A wire shelf slides on a pair of supports that hang in slotted rails. Design the left one; 1,600 a year.

Datum: front rail's face and centre line, and the slot's centre height.
- Rails: two, 290 mm apart; 1 mm faces with 9 mm of space behind. Slots 11 wide x 16 high, each crossed centrally by a keyway 4 wide x 24 high; repeated every 42.5 mm.
- Shelf: 8 mm side rod, axis 7 mm from the rail face, underside 20 mm below the slot's centre.
- Tail pin on the shelf: 8 mm, axis 12 mm above that underside, from 4 to 18 mm off the rail face, 336 mm behind the datum when home.
- Stop wire: 5 mm, hangs 21 mm off the rail face to 2.5 mm below the underside, 245.5 mm behind the datum. It must stop the shelf after 220 mm.
- Load: 100 N per shelf, centred 166 mm behind the datum when home.
- No tools to remove; no accidental unhooking; autoclaved at 121 °C.

Drawn fully, the shelf's load hangs in front of its support, so the part must hold the tail down as well as carry the front. A channel does both. I fold it from 1.5 mm 304, which stands the autoclave bare.

The ledge is 264 mm long and starts 13 mm behind the front rail's centre. The load then lies 67 mm ahead of it and the tail pins 103 mm behind its front end. Each runner takes 83 N down at the front and 33 N up under its lip. The lip clears the pin by 1 mm, so the shelf droops by about half a degree. An ear at the ledge's front catches the stop wire at 220 mm.

These loads try to lift the rear hook with about 9 N. It is therefore a T, 23 mm high: it enters the keyway, slides back 4 mm and can't come out of the 16 mm slot. The front hook then drops into the keyway's lower notch and locks the slide. Heels below the hooks lean on the rails against twisting.

The part in OpenSCAD (millimetres):

```openscad
/*
Runner left. The left channel. Its lip keeps the drawn shelf level, and the ear on its ledge stops it.
The rear hook's T passes the keyway and slides back, where it can neither rise nor leave; the front hook then drops into its notch.
The origin lies on the rails' face, midway between the rails and level with the shelf's underside: 145 behind the brief's datum and 20 below it.
x points away from the rails, y to the rear, z up.
*/

$fn = 96;

STIFF = 1.5;
RAIL_Y = [70, 360];
SLOT_H = 16;
HOOK_Z = 12;
NOTCH = 4;
SHIFT = 4;
LEDGE = 132;
EAR = 10;
ROD = 8;

t = STIFF;
high = 2 * ROD + 1;
play = 0.5;
eps = 0.01;

reach = (RAIL_Y[1] - RAIL_Y[0] + t) / 2;
root = LEDGE + 2;
low = HOOK_Z - NOTCH;
top = HOOK_Z + SLOT_H - play;

// A rectangle with its corner at the origin rounded.
module rounded(size, r) {
    hull() {
        translate([r, r]) circle(r);
        translate([r, 0]) square([size[0] - r, size[1]]);
        translate([0, r]) square([size[0], size[1] - r]);
    }
}

// Section of a sheet with one square bend of inside radius t; its legs run along +x and +y.
module fold(a, b) {
    difference() {
        rounded([a, b], 2 * t);
        translate([t, t]) rounded([a, b], t);
    }
}

module block(xs, ys, zs) {
    translate([xs[0], ys[0], zs[0]])
        cube([xs[1] - xs[0], ys[1] - ys[0], zs[1] - zs[0]]);
}

module channel() {
    leg = high / 2 + t + eps;
    rotate([90, 0, 0])
        linear_extrude(2 * LEDGE, center = true) {
            translate([0, -t]) fold(14, leg);
            translate([0, high + t]) mirror([0, 1]) fold(10, leg);
        }
}

module hook(y, neck, head) {
    block([0, t], [root, y - 2 * t - 1], [-8, HOOK_Z + eps]);  // a heel leans on the rail
    translate([t, y, neck[0]])
        linear_extrude(neck[1] - neck[0])
            rotate(180) fold(t + 8, y - root);
    block([-8, -t - 0.1], [y - t, y], head);
}

union() {
    channel();
    block([14 - eps, 26], [-LEDGE, EAR - LEDGE], [-t, 0]);
    block([0, t], [-root - eps, root + eps], [t + 1, high - t - 1]);
    mirror([0, 1, 0])
        hook(reach, [low, low + 8], [low - NOTCH, low + 8]);
    hook(reach + SHIFT, [HOOK_Z, top], [low + play, top + NOTCH]);
}
```
